Needed 1,000 times a year: a silver shield that dresses the chest of an indoor reception robot and frames its three sensors, with no screw to be seen. It lies on the curved, leaning front of a white body shell, between 250 and 530 mm above the floor, and its top may hide behind a screen whose lower edge is at 502 mm. The shell offers a recess 1 mm deep and four wells, 7.4 mm wide, at x ±52, z 470 and x ±42, z 358 from the robot's middle and the floor; their floors lie 11 mm behind the skin, and 2.9 mm tapping screws come through 3.4 mm holes in them from inside. Dark panes of 61.7 x 5.7 mm at z 436 and 89.7 x 18.7 mm at z 320, and a 15.9 mm sensor at z 378, which goes on into a 16 mm hole in the shell, sit in the middle; visitors touch and wipe it.

The panel has to follow a double-curved skin and bring its own fixings, so I mould it in ABS and paint it silver. It is 2.1 mm thick: 0.9 mm lies in the recess and hides the edge, and 1.2 mm stands proud, so the shield reads as a separate piece.

The outline is 174 mm wide at the top, 520 mm up, and runs down to a tip at 262 mm. The straight top edge ends 18 mm above the screen's lower edge and disappears behind it.

Four posts on the back reach down to the wells' floors. They are 5.8 mm across at the end, twice the screw's diameter, which leaves 0.8 mm all round in the wells, and each has a core hole about 10 mm deep for the tapping screw. Plain posts of 6.6 mm would show as sink marks in the silver face: their walls would be 2.1 mm, as thick as the panel, where 60% of that is the rule, and about 3 mm of solid ABS would lie in front of a core hole 8.5 mm deep. The screw needs the 1.7 mm of wall that mine have at the end, which is still over the rule's 1.3 mm, so I thin the panel instead: a groove 0.7 mm deep and 2 mm wide runs round each post's foot, and groove and core hole both stop 1.4 mm behind the face and follow its slant. The thickest lump at a foot is then about 2.3 mm across, the same as where a rib of 60% meets the panel. The two slots and the round hole pass straight through in the direction in which the mould opens, so they need no slides. The slots leave 0.15 mm all round the panes. The round hole is 17 mm, which leaves 0.55 mm round the sensor: the screws' holes let the panel sit 0.25 mm off the shell's hole, and a 16 mm hole, with only 0.05 mm to spare, could keep the sensor out.

CAD program (CadQuery, mm):

```python
"""Chest panel."""

import math
import cadquery as cq

PILOT_29 = 2.3
BODY_ROWS = [(84, 167, -164, 3, 170), (106, 164, -164, 0, 164), (180, 152, -167, -10, 144), (250, 142, -169, -14, 130), (320, 135, -167, -12, 128),
             (390, 130, -156, -2, 135), (460, 128, -136, 18, 148), (530, 128, -108, 46, 164), (606, 130, -77, 74, 184), (680, 135, -48, 84, 208),
             (770, 143, -16, 86, 244)]
FRONT = -1
SEAM = 0.75
SHIELD_TIP, SHIELD_TOP = 262, 520
SHIELD = [(32, 271), (52, 300), (64, 332), (72, 365), (80, 410), (85, 460), (87, SHIELD_TOP)]  # half width, z
SHIELD_PROUD, SHIELD_RECESS = 1.2, 1
SHIELD_SCREWS = [(-52, 470), (52, 470), (-42, 358), (42, 358)]
POST_RELIEF = (10.4, 0.7)  # diameter and depth of the hollow in the panel's back at each post's foot
SLOT, SONAR, WINDOW = (62, 6, 436), (17, 378), (90, 19, 320)  # width, height and z of the openings in the shield


def across_y(y):
    """The plane at y on which sketches have their x and z; it extrudes toward -y."""
    return cq.Workplane("XZ", origin=(0, y, 0))


def cone(at, d, length, draft):
    """A pin that starts at a point with diameter d and widens by its draft toward -y."""
    return cq.Solid.makeCone(d / 2, d / 2 + length * math.tan(math.radians(draft)), length, cq.Vector(*at), cq.Vector(0, -1, 0))


def smooth(rows, count):
    """Rows at even steps on fair curves through the given ones."""
    steps = [math.dist(a, b) for a, b in zip(rows, rows[1:])]
    rates = [[(v - u) / h for u, v in zip(a, b)] for a, b, h in zip(rows, rows[1:], steps)]
    inner = [[2 * p * q / (p + q) if p * q > 0 else 0 for p, q in zip(a, b)] for a, b in zip(rates, rates[1:])]
    slopes, out = [rates[0], *inner, rates[-1]], []
    for i in range(count):
        s, k = i * sum(steps) / (count - 1), 0
        while k < len(steps) - 1 and s > steps[k]:
            s, k = s - steps[k], k + 1
        t, h = s / steps[k], steps[k]
        out.append([(1 + 2 * t) * (1 - t) ** 2 * a + t * (1 - t) ** 2 * h * p + t * t * (3 - 2 * t) * b + t * t * (t - 1) * h * q
                    for a, b, p, q in zip(rows[k], rows[k + 1], slopes[k], slopes[k + 1])])
    return out


def slopes_of(rows, k):
    before, after = rows[max(k - 1, 0)], rows[min(k + 1, len(rows) - 1)]
    return [(b - a) / (after[0] - before[0]) for a, b in zip(before, after)]


def body_at(z):
    """Half width, front, seam and rear at a height."""
    rows = smooth(BODY_ROWS, 120)
    a, b = next((a, b) for a, b in zip(rows, rows[1:]) if b[0] >= z)
    return [u + (v - u) * (z - a[0]) / (b[0] - a[0]) for u, v in zip(a[1:], b[1:])]


def skin_y(side, x, z):
    half, front, seam, rear = body_at(z)
    return round(seam + ((front, rear)[side > 0] - seam) * math.sqrt(1 - (x / half) ** 2))


def flank(rows, k, side, inset):
    """Row k of one shell, so far inside the skin; it leaves the seam with 1.5 degrees of draft."""
    row, column = rows[k], (2, 4)[side > 0]
    z, half, seam = row[0], row[1] - inset, row[3] + side * SEAM
    reach = abs(row[column] - seam) - inset * math.hypot(1, slopes_of(rows, k)[column])
    lean, step = reach * math.tan(math.radians(1.5)), math.pi / 12
    points = [cq.Vector((half - lean * math.sin(a)) * math.cos(a), seam + side * reach * math.sin(a), z) for a in (i * step for i in range(13))]
    ends = [cq.Vector(-lean, way * side * reach, 0) * step for way in (1, -1)]
    return cq.Edge.makeSpline(points, tangents=ends, parameters=list(range(13)), scale=False)


def half_body(side, inset):
    """All that lies so far inside the skin, on one side of the seam."""
    rows = smooth(BODY_ROWS, 30)
    curves = [flank(rows, k, side, inset) for k in range(len(rows))]
    return cq.Solid.makeLoft([cq.Wire.assembleEdges([c, cq.Edge.makeLine(c.endPoint(), c.startPoint())]) for c in curves])


def shield():
    """The shield's outline, drawn through the front of the body."""
    left = [(-x, z) for x, z in SHIELD[::-1]]
    return across_y(-40).spline([*left, (0, SHIELD_TIP), *SHIELD]).close().extrude(150)


def opening(width, height, z):
    """A round-ended opening, drawn through the front of the body."""
    return across_y(-100).center(0, z).slot2D(width, height).extrude(90)


def sonar_hole():
    return across_y(-100).center(0, SONAR[1]).circle(SONAR[0] / 2).extrude(90)


def make_chest_panel():
    seats = [(x, skin_y(FRONT, x, z) + 11, z) for x, z in SHIELD_SCREWS]
    posts = cq.Compound.makeCompound([cone(at, 2 * PILOT_29 + 1.2, 30, 0.7) for at in seats])
    core_holes = cq.Compound.makeCompound([cone(at, PILOT_29 + 0.1, 20, -0.55) for at in seats])
    hollows = cq.Compound.makeCompound([cone(at, POST_RELIEF[0], 20, -1) for at in seats])

    # the panel shuts the core holes
    inside = cq.Workplane(obj=posts).cut(core_holes).intersect(half_body(FRONT, 0))
    # thins the panel round each post's foot and before its core hole, where the face would sink
    relief = cq.Workplane(obj=hollows).intersect(half_body(FRONT, SHIELD_RECESS - 0.1 - POST_RELIEF[1]))

    return (
        shield()
        .intersect(half_body(FRONT, -SHIELD_PROUD))
        .cut(half_body(FRONT, SHIELD_RECESS - 0.1))
        .cut(relief)
        .union(inside)
        .cut(opening(*SLOT))
        .cut(opening(*WINDOW))
        .cut(sonar_hole())
    )


result = make_chest_panel()
```
